- Carries one side of a wafer stage's X axis on a granite base; position error under 2 µm.
- Datum: the granite's top, at mid-length of a lapped edge 3 mm high that sets the beam straight; y outward from this edge, z up.
- Granite: M8 inserts at x ±90, ±270, ±450, y 42. The stone ends at y 79.
- Rail: 15 mm wide, 1,020 long, on z 104, centred on y 9; 17 M4 screws at a pitch of 60. It needs a straight edge to lie against.
- Magnet tracks: 38 mm wide, 912 long together, standing on z 46 against a face at y 31; 16 M5 screws at a pitch of 57, z 58.
- Scale: on the face at y 0; seven M3 screws at a pitch of 145, z 57.
- Earth: a lead under an M6 screw in one end, y 50, z 23; the stage's two beams, turned to face each other, use opposite ends.
- Worst load: a crash pushes the rail sideways with 2 × 2.5 kN, 112 mm above the granite.
- 20 to 24 °C, clean room. 50 a year.

Rail, magnets and scale need three faces at fixed places, and an L section gives all of them. Its foot is 70 mm wide and 46 high, and the tracks stand on it. The upright, 31 mm thick, has the rail on top and the scale on its inner face. A ledge 3 mm high sets the rail straight. A 1 mm bevel at the inner lower edge keeps the corner off the granite, so the beam bears on the lapped edge.

The six M8 screws sit in the foot, under the tracks, with sunk heads. In a crash the beam tips over its outer edge, 28 mm from them: 5,000 × 112 / (28 × 6) = 3.3 kN a screw on average.

Steel grows at nearly the same rate as the rail; aluminium would grow twice as much and bend the pair. The beam is rough-milled, relieved and finished, because stress left in the bar would warp it later. Foot, inner face, rail seat, ledge and track seat are then ground. No wheel can grind the inner corners beside the ledge and the upright sharp, and rail and tracks would ride up on the radius that it leaves. So a groove 1 mm wide and 0.5 mm deep runs along each corner, in the seat, and they lie flat. Chrome keeps off rust. At 40 kg (5,018 mm² × 1,020 mm) it has two M8 threads for lifting. They sit at y 50.5, but its centre of mass is at y 28, so on plain eye bolts the beam would roll by about 35° as it comes free. So it is lifted by two steel brackets, one screwed to each thread. They stand on the track seat, with their backs against the upright so that they can't turn, and reach 22.5 mm inward above z 107, which brings the hooks over y 28. On upright slings each hook lifts 200 N; a bracket whose foot ends at y 70 then pulls its screw with 200 × 42 / 19.5 = 0.43 kN, which is little for an M8.

The part in CadQuery (millimetres):

```python
"""X beam."""

import cadquery as cq


def both(*values):
    return [side * v for v in values for side in (-1, 1)]


def row(count, pitch, middle=0):
    return [middle + (k - (count - 1) / 2) * pitch for k in range(count)]


PITCH = {3: 0.5, 4: 0.7, 5: 0.8, 6: 1, 8: 1.25, 10: 1.5, 12: 1.75, 16: 2, 20: 1.5, 24: 1.5, 25: 1.5}
CLEAR = {3: 3.4, 4: 4.5, 5: 5.5, 6: 6.6, 8: 9, 10: 11, 12: 13.5, 16: 17.5}
COUNTERBORE = {3: 6, 4: 8, 5: 10, 6: 11, 8: 15, 10: 18}
EDGE_BREAK = 0.5  # chamfer on the long open edges
FOOT_T = 20
LEVELLER_H = 43
LEG_H = 505
LEG_Z = FOOT_T + LEVELLER_H
LENGTH = 1020
PLATE_T = 20
STAND_TOP_Z = LEG_Z + LEG_H
BASE_Z = STAND_TOP_Z + PLATE_T
DECK_Z, DECK_GAP = BASE_Z + PLATE_T, 126
CARRIER_Z = DECK_Z + DECK_GAP
GRANITE_Z = CARRIER_Z + PLATE_T
GRANITE_H = 170
GRANITE_TOP = GRANITE_Z + GRANITE_H
BEAM_Y, BEAM_W, BEAM_STEP, BEAM_H, UPRIGHT_W = 361, 70, 46, 104, 31
RAIL_W = 15
RAIL_PITCH = 60
X_RAIL_Y = 370
X_RAIL_HOLES = row(17, RAIL_PITCH)
BEAM_SCREWS = [(x, 42) for x in both(90, 270, 450)]  # in the foot, under the tracks
BEAM_SCREW_SEAT = 35
BEAM_RAIL_Y, BEAM_BEVEL = X_RAIL_Y - BEAM_Y, 1
BEAM_EDGES = [(BEAM_W, 0), (BEAM_W, BEAM_STEP), (UPRIGHT_W, BEAM_H), (0, BEAM_H)]  # y and z of the long edges that a hand meets
BEAM_EARTH = (LENGTH / 2, 50, 23)  # M6 in each end
DATUM_X, DATUM_W, DATUM_H = 456, 5, 3  # the edge that a rail is set against
RELIEF_W, RELIEF_DEPTH = 1, 0.5  # run-out for the grinding wheel, in the seats of rail and tracks
RELIEFS = [(BEAM_RAIL_Y + RAIL_W / 2 - RELIEF_W, BEAM_H), (UPRIGHT_W, BEAM_STEP)]  # y and z, beside the ledge and the upright
BEAM_EYES = [(x, (UPRIGHT_W + BEAM_W) / 2) for x in both(300)]  # M8 for the lifting brackets, under the tracks
X_MOTOR = dict(pole=28.5, poles=16)
X_TRACK_X = both(X_MOTOR["pole"] * X_MOTOR["poles"] / 2)
X_TRACK_SCREWS, X_TRACK_SCREW_Z = row(8, 2 * X_MOTOR["pole"]), 12
SCALE_Z, SCALE_TABS = 994, row(7, 145)
SCALE_SCREW_Z = SCALE_Z - GRANITE_TOP - 13


def tapped(body, face, points, m, depth):
    """Blind threads, drilled three pitches deeper."""
    return (
        body.copyWorkplane(face)
        .pushPoints(points)
        .hole(m, depth)
        .pushPoints(points)
        .hole(m - PITCH[m], depth + 3 * PITCH[m])
    )


rail = BEAM_RAIL_Y
beam = (
    cq.Workplane("YZ")
    .polyline([
        (0, BEAM_BEVEL),
        (BEAM_BEVEL, 0),
        (BEAM_W, 0),
        (BEAM_W, BEAM_STEP),
        (UPRIGHT_W, BEAM_STEP),
        (UPRIGHT_W, BEAM_H),
        (0, BEAM_H),
    ])
    .close()
    .extrude(LENGTH / 2, both=True)
)
edges = [beam.edges(cq.selectors.NearestToPointSelector((0, y, z))).val() for y, z in BEAM_EDGES]
beam = beam.newObject(edges).chamfer(EDGE_BREAK)

datum = cq.Workplane("XY", origin=(0, rail + RAIL_W / 2, BEAM_H)).box(
    2 * DATUM_X, DATUM_W, DATUM_H, centered=(True, False, False)
)
beam = beam.union(datum)

for y, z in RELIEFS:
    groove = cq.Workplane("XY", origin=(0, y, z - RELIEF_DEPTH)).box(
        LENGTH, RELIEF_W, RELIEF_DEPTH, centered=(True, False, False)
    )
    beam = beam.cut(groove)

step = cq.Workplane("XY", origin=(0, 0, BEAM_STEP))
top = cq.Workplane("XY", origin=(0, 0, BEAM_H))
beam = tapped(beam, step, BEAM_EYES, 8, 16)
beam = tapped(beam, top, [(x, rail) for x in X_RAIL_HOLES], 4, 9)
beam = (
    beam.copyWorkplane(step)
    .pushPoints(BEAM_SCREWS)
    .cboreHole(CLEAR[8], COUNTERBORE[8], BEAM_STEP - BEAM_SCREW_SEAT)
)

end_x, earth_y, earth_z = BEAM_EARTH
beam = tapped(beam, cq.Workplane("YZ", origin=(end_x, 0, 0)), [(earth_y, earth_z)], 6, 10)
beam = tapped(beam, cq.Workplane("ZY", origin=(-end_x, 0, 0)), [(earth_z, earth_y)], 6, 10)

track_points = [(BEAM_STEP + X_TRACK_SCREW_Z, a + b) for a in X_TRACK_X for b in X_TRACK_SCREWS]
beam = tapped(beam, cq.Workplane("ZX", origin=(0, UPRIGHT_W, 0)), track_points, 5, 10)
beam = tapped(beam, cq.Workplane("XZ"), [(x, SCALE_SCREW_Z) for x in SCALE_TABS], 3, 6)

result = beam
```
